The horn of a toy-sized walking beetle is a blade of 0.3 mm card, 22 mm wide at its root, held on the end of a wooden arm only 3 mm wide. This part spreads the arm's grip to the blade and stops the blade from twisting or slipping sideways. It lies in a step 11 mm long and 1.5 mm deep at the arm's end, under the blade's tab, which is 10.5 mm long and may be slotted to suit; a wooden strip 3 mm wide and 3.3 mm high is then glued on top along the centreline, and reaches 8.5 mm back past the step, where it is glued to the arm itself. A bump puts 0.6 N on the blade; 50 clips a year are wanted.

The arm is 3 mm wide and the blade 22 mm, so the clip fans out from 9 mm at its inner end to a bar 25 mm wide and 3 mm long under the blade's root.

The step is 1.5 mm deep and the card takes 0.3, which leaves 1.2 mm for the plate.

Two ribs, 9 mm long, 1.4 wide and 1.6 high, stand up through slots in the tab. They rise 1.3 mm beyond the card and flank the strip with 0.25 mm a side. The blade is therefore held against twist and sideways slip by shape. Glue has to keep it from sliding out and from lifting: the ribs are straight, so only the tab's glue on the clip and the strip glued over it hold the tab down.

A thin plate with small ribs suits printing in PLA: flat on the bed, ribs upward, no supports. In plywood the ribs would be separate slivers to glue.

The model, in build123d:

```python
"""Blade clip. Lies in the arm's step under the blade's tab; its ribs stand through the tab and flank the wooden strip."""

from build123d import *

PLY = 3  # thickness of the arm and of the wooden strip
PLAY = 0.25  # between each rib and the wooden strip
STALK_REACH = 41
STEP_AT, CLIP_T = 30, 1.2
CLIP_W, CLIP_BAR, CLIP_STEM_W = 25, 3, 9
RIB_T, RIB_H, RIB_L = 1.4, 1.6, 9
RIB_Y = (PLY + RIB_T) / 2 + PLAY


def anticlockwise(points):
    area = sum(a[0] * b[1] - a[1] * b[0] for a, b in zip(points, points[1:] + points[:1]))
    return points if area > 0 else points[::-1]


def both_sides(half):
    """An outline from its half on the +y side."""
    return anticlockwise(half + [(x, -y) for x, y in half[::-1] if y])


length = STALK_REACH - STEP_AT
with BuildPart() as clip:
    with BuildSketch():
        Polygon(*both_sides([(0, CLIP_STEM_W / 2), (length - CLIP_BAR, CLIP_W / 2), (length, CLIP_W / 2)]), align=None)
    extrude(amount=CLIP_T)
    with BuildSketch(Plane.XY.offset(CLIP_T)):
        with Locations((RIB_L / 2, -RIB_Y), (RIB_L / 2, RIB_Y)):
            Rectangle(RIB_L, RIB_T)
    extrude(amount=RIB_H)

result = clip.part
```
